This hollow shaft carries one driven wheel of a tracked robot, while a separate 20 mm axle turns inside it on a 20 × 28 × 15 bush and a 20 × 28 × 4 lip seal at each end. Measured outward from the inner face of its drive gear (bore 35, 10 wide), two 35 × 47 × 7 bearings start at 16 and 38, a 35 × 40 × 17 seal sleeve at 45, the wheel drum at 62 and the track sprocket at 88, ending at 116, both bored 35; a thrust washer closes the end at 120, and a 27 mm boss on the axle reaches in to 105. Torque peaks at 18 Nm, in mud and rain, and 80 shafts are needed a year.

All the rings have a 35 mm bore, so the shaft is one nearly plain 35 mm cylinder, turned from 7075 and clear anodised with its seats masked. A 39 mm collar between gear and first bearing locates both, and everything else slides on from the ends. Circlip grooves hold the gear and the sprocket.

Drum and sprocket share one 45 mm key, so a single keyseat drives both. The gear has its own short key in a seat open to the end.

The bore is 26.5 mm, opened to 28 for the bushes and seals. At the outer end this counterbore is 35 deep, because bush and seal must lie behind the 27 mm boss, which clears the bore by 0.5 a side. It runs under the long keyseat and leaves a floor of 1.0 mm there. As a thin tube of that wall, the shaft sees 18,000 / (2 × 660 × 1.0) = 14 MPa, so the floor holds; the 3.5 mm deep seat of a 6 mm high key would leave none.

The model, in build123d:

```python
"""Hub shaft. Z points outward, and the drive gear's inner face is at z = 110. Bearings, sleeve and wheels slide on; each end of the bore takes a bush and a seal, the outer one behind the axle's boss."""

from functools import partial
from build123d import *

HUB_GEAR, HUB_BEARINGS, HUB_END = (110, 120), (126, 148), 229.7
SPROCKET = (198, 226)
DISC_BOSS_L = 16
AXLE_SEAL = HUB_END - DISC_BOSS_L
KEY_DEPTH = {3: 1.8, 4: 2.5, 6: 3.5}  # DIN 6885: depth in the shaft by the key's height
CIRCLIP = {20: (19, 1.2), 35: (33, 1.5), 45: (42.5, 1.75)}  # DIN 471: groove diameter, thickness
LEAD_IN = 0.5
PRESS = 0.02


def slot(a, b, width):
    with BuildSketch() as sketch:
        SlotCenterPoint(((a[0] + b[0]) / 2, (a[1] + b[1]) / 2), b, width)
    return sketch.sketch


AXES = {"X": Vector(1, 0, 0), "Y": Vector(0, 1, 0), "Z": Vector(0, 0, 1)}


def spot(point, at, axis):
    u, v = point
    return Vector({"X": (at, u, v), "Y": (u, at, v), "Z": (u, v, at)}[axis])


def facing(point, at, way=1, axis="Z"):
    """A place on a face across the axis, with its Z along (way = 1) or against (way = -1) that axis."""
    return Plane(spot(point, at, axis), x_dir=AXES["Y" if axis == "X" else "X"], z_dir=AXES[axis] * way).location


def pad(sketch, start, end, axis="Z", mode=Mode.ADD):
    place = facing((0, 0), start, -1 if axis == "Y" else 1, axis)
    extrude((place * sketch).faces(), end - start, dir=AXES[axis], mode=mode)


pocket = partial(pad, mode=Mode.SUBTRACT)


def spun(profile):
    """A solid of revolution about Z from corners (diameter, z) or (diameter, z, chamfer)."""
    corners = [Vector(p[0] / 2, 0, p[1]) for p in profile]
    points = []
    for k, (corner, given) in enumerate(zip(corners, profile)):
        neighbours = corners[k - 1], corners[(k + 1) % len(corners)]
        points += [corner + (n - corner).normalized() * given[2] for n in neighbours] if len(given) > 2 else [corner]
    return Solid.revolve(Face(Wire.make_polygon(points)), 360, Axis.Z)


def turned(*profile):
    add(spun(profile))


def keyseat(d, key, middle, open_end=0, side=1):
    """A keyseat on that side of X in a shaft along Z; key is (width, height, length). It may run out of the shaft's end, toward +Z (1) or -Z (-1)."""
    w, h, length = key
    half = (length if key in SQUARE_ENDED else length - w) / 2
    ends = [(0, middle + s * (half + 6 * (s == open_end))) for s in (-1, 1)]
    pocket(slot(*ends, w), side * (d / 2 - KEY_DEPTH[h]), side * (d / 2 + 2 * abs(open_end)), "X")


def clip_groove(d, start, way):
    """Corners of a DIN 471 groove that begins at start, in the order of rising z."""
    groove, t = CIRCLIP[round(d)]
    z0, z1 = sorted((start, start + way * (t + 0.1)))
    return [(d, z0), (groove, z0), (groove, z1), (d, z1)]


DRUM_KEY = (6, 4, 45)
SQUARE_ENDED = HUB_KEY, AXLE_KEY, RIM_KEY, GEAR_KEY = (6, 4, 10), (6, 6, 22), (6, 6, 16), (3, 3, 14)  # DIN 6885 B, which bears over its whole length

start, d = HUB_GEAR[0] - 3.5, 35 - PRESS
with BuildPart() as shaft:
    turned((28, start, LEAD_IN), (35, start, LEAD_IN), *clip_groove(35, HUB_GEAR[0], -1), (35, HUB_GEAR[1]), (39, HUB_GEAR[1]),
           (39, HUB_BEARINGS[0]), (d, HUB_BEARINGS[0]), *clip_groove(d, SPROCKET[1], 1), (d, HUB_END, LEAD_IN), (28, HUB_END, LEAD_IN),
           (28, AXLE_SEAL - 19), (26.5, AXLE_SEAL - 19), (26.5, start + 19), (28, start + 19))
    keyseat(35, HUB_KEY, sum(HUB_GEAR) / 2, -1)
    keyseat(35, DRUM_KEY, SPROCKET[0])

result = shaft.part
```
